A frameless motor's magnet ring has to be carried on a steel shaft in very little length. The ring has a 40 mm bore, is 14 mm long and will be bonded on. It runs with an air gap of only 0.6 mm. The shaft's seat is 12.54 mm in diameter and ends at a collar. Counting from that collar's face along the seat, the ring must lie between 1 and 15 mm. A fixed bearing boss 26 mm in diameter reaches up inside the ring to 4 mm from the collar. The torque is 1.2 N m at peak, at up to 2700 rpm, and the shaft offers no key here. Light weight helps the joint to reverse quickly. 80 a year.

The bearing boss fills the middle of the magnet ring, so the hub is a cup turned over it: a rim under the magnets and a web at the collar's end. The web is 3.5 mm thick and clears the boss by 0.5 mm. The rim's 34 mm bore clears it by 4 mm all round.

The rim's seat is 39.97 mm, which leaves a thin film for the bond, and a 43 mm lip sets the ring's place along the axis. Seat and shaft bore are turned in one chucking, because any runout between them comes straight out of the 0.6 mm gap.

The bore is 12.50 mm on a 12.54 mm shaft. That press fit gives roughly 125 MPa on 126 mm². With friction of 0.1 at 6.25 mm radius it holds about 10 N m, against 1.2, so no key is needed. 7075 keeps the inertia low and is strong enough for the press fit in so thin a web.

The part in CadQuery (millimetres):

```python
"""Rotor hub, its axis along Z. The shaft's collar bears on the top face, at Z = 73.5; the magnet ring and the boss lie below it."""

import cadquery as cq

STATOR_Z = 60.5
STACK = 10
ROTOR_BORE = 40
ROTOR_SEAT_D = 12.5
ROTOR_TOP = 73.5


def turned(*corners):
    """Revolves a section of (diameter, height) corners about Z."""
    section = cq.Workplane("XZ").polyline([(d / 2, z) for d, z in corners]).close()
    return section.revolve(360, (0, 0, 0), (0, 1, 0))


seat, low, high = ROTOR_BORE - 0.03, STATOR_Z - 2, STATOR_Z + STACK + 2
result = turned((34, low), (seat - 1, low), (seat, low + 0.5), (seat, high), (43, high), (43, ROTOR_TOP), (ROTOR_SEAT_D + 0.6, ROTOR_TOP), (ROTOR_SEAT_D, ROTOR_TOP - 0.3),
                (ROTOR_SEAT_D, 70), (34, 70))
```
